A robot's hollow arm is milled open along one side, and its mechanism and wiring go in there. Design the lid, which also has to hide the arm's blunt front end. It comes off for service.

- Datum: the arm's root end and underside. The open side is a flat face 232 mm long and 71 mm high.
- M3 threads in that face at 20, 115 and 210 mm from the root, 6.5 and 64.5 mm above the underside.
- The front end is a flat face 28 mm wide, square to the open side. The corner between them has a 1.5 mm bevel.
- The arm travels in a slot whose edge lies 15 mm out from the open face; screw heads must pass too.
- Hands push on it with up to 20 N. It is wiped with 70% ethanol.
- 400 a year.

Two flat faces at a right angle call for one sheet with one bend: 2 mm aluminium 5052, which bends without cracking at a radius of one thickness. It is laser-cut with its six holes, bent and painted.

The long side covers the opening over its full 71 mm height. The short leg folds round the front and ends level with the arm's back, so no separate end cap is needed. With 2 mm of sheet and low button heads, the lid stands under 4 mm out from the open face, well inside the 15 mm.

The six 3.4 mm holes fit the M3 threads. The last pair lies 22 mm from the front face, far from the bend, so the holes stay round. The bend's 2 mm inside radius just touches the edges of the arm's 1.5 mm bevel, which holds the lid's corner off by less than 0.1 mm.

CAD program (OpenSCAD, mm):

```openscad
// Arm cover. The arm's root end lies at x = 58, its open face at y = -13 and its underside at z = 0.

$fn = 96;

ARM_X = 58;
TIP_X = 292;
ARM_W = 30;
ARM_H = 71;
COVER_T = 2;
FACE_Y = COVER_T - ARM_W / 2;
NOSE_X = TIP_X - COVER_T;
COVER_XS = [78, 173, 268];
SCREW_ZS = [6.5, ARM_H - 6.5];
CLEAR = 3.4;
eps = 0.01;

COVER_HOLES = [for (x = COVER_XS, z = SCREW_ZS) [x, FACE_Y, z]];

// Points on an arc about c, from angle a to angle b.
function arc(c, r, a, b, n = $fn / 4) =
    [for (i = [0 : n]) let (t = a + (b - a) * i / n) c + r * [cos(t), sin(t)]];

// Holes through the face, along y.
module drill(points, d, depth) {
    for (p = points)
        translate(p - [0, depth + eps, 0])
            rotate([-90, 0, 0])
                cylinder(d = d, h = depth + 2 * eps);
}

module section() {
    // The inner and outer rounds share a centre.
    bend = [NOSE_X - COVER_T, FACE_Y + COVER_T];
    polygon(concat(
        [[ARM_X, -ARM_W / 2]],
        arc(bend, 2 * COVER_T, -90, 0),
        [[TIP_X, ARM_W / 2], [NOSE_X, ARM_W / 2]],
        arc(bend, COVER_T, 0, -90),
        [[ARM_X, FACE_Y]]
    ));
}

module cover() {
    difference() {
        linear_extrude(ARM_H) section();
        drill(COVER_HOLES, CLEAR, COVER_T);
    }
}

cover();
```
